Background: the crank shaft of a small music movement is pushed against a stop at its tip while it plays. Turned backward, it tries to slide out the other way. This piece must stop it.

- Shaft: 2.8 mm steel, with a 3.2 mm long knurl that rises 0.05 mm, and a 0.5 mm chamfer at the tip.
- The piece goes on over the tip and stays fast.
- A bearing post's face stands 6.1 mm behind the tip. Its slot for the shaft is 2.95 mm wide. The piece runs against this face after 0.3 to 1 mm of travel.
- Nothing may reach past the tip.
- Thrust: about 1 N, with slow rubbing and a little grease.
- 500,000 are needed a year.

Because it rubs on a plated post, the piece is acetal, injection moulded.

The bore is 2.76 mm, a 0.04 mm press on the plain wire, and the knurl bites deeper. At 4.3 mm long it covers the whole 3.2 mm knurl. Set 0.6 mm from the post, it ends 1.2 mm short of the shaft's tip.

The outer diameter is 4.6 mm. That leaves a wall of 0.9 mm that stretches over the knurl, and about 0.6 mm of flat face on either side of the 2.95 mm slot.

The wide end faces the post and goes on first, so its bore has a 0.3 mm lead-in. From there the outside tapers by 1° for release from the mould.

The part in CadQuery (millimetres):

```python
"""Sleeve."""

from math import radians, tan
import cadquery as cq

PRESS = 0.04
DRAFT = 1
SHAFT_D = 2.8
SLEEVE_D = 4.6
SLEEVE_L = 4.3
LEAD_IN = 0.3


def lean(height):
    return height * tan(radians(DRAFT))


bore, r = (SHAFT_D - PRESS) / 2, SLEEVE_D / 2

result = (
    cq.Workplane("XZ")
    .polyline([(bore + LEAD_IN, 0), (r, 0), (r - lean(SLEEVE_L), SLEEVE_L), (bore, SLEEVE_L), (bore, LEAD_IN)])
    .close()
    .revolve(360, (0, 0, 0), (0, 1, 0))
)
```
